The remote of a toy robot has a stiff wire aerial, 1.2 mm thick, that stands about 80 mm out of its case while a child waves it about. This piece covers the wire's cut end, so that it cannot scratch or poke anyone, and it has to stay on when pulled. It goes on after the remote is closed; 200,000 are needed a year.

A blunt bead spreads a poke over far more area than the wire's end: 5.6 mm across against 1.2. Its top is rounded by 2, and 2.5 mm of solid plastic lies over the wire.

The wire enters a blind hole, 1.3 across and 6 deep. That leaves 0.05 all round for cement, and the depth gives the joint a long grip of about π × 1.2 × 6 = 23 mm². Whether this resists a child's pull has to be tested.

Below its widest point the bead tapers to 3.6 across. This leaves a square-edged step of (3.6 − 1.2) / 2 = 1.2 round the wire, against 2.2 without the taper: it catches less on things, but still can. The step's outer edge should therefore be rounded by 1, so that things slide over it; the plastic round the hole is (3.6 − 1.3) / 2 = 1.15 wide there, which leaves room for that. The taper also lets a simple mould part at the widest point. The piece is moulded in ABS, in red so that the end of the aerial is easy to see.

The model, in CadQuery:

```python
"""Aerial tip."""

import cadquery as cq

CEMENT = 0.1
AERIAL_D = 1.2

bore_r = (AERIAL_D + CEMENT) / 2

# The outline (radius, z), with its top outer corner rounded
profile = (
    cq.Sketch()
    .polygon([(0, 0), (bore_r, 0), (bore_r, -6), (1.8, -6), (2.8, -1), (2.7, 2.5), (0, 2.5), (0, 0)])
    .vertices(cq.selectors.NearestToPointSelector((2.7, 2.5, 0)))
    .fillet(2)
    .reset()
)

tip = cq.Workplane("XZ").placeSketch(profile).revolve(360, (0, 0, 0), (0, 1, 0))

result = tip
```
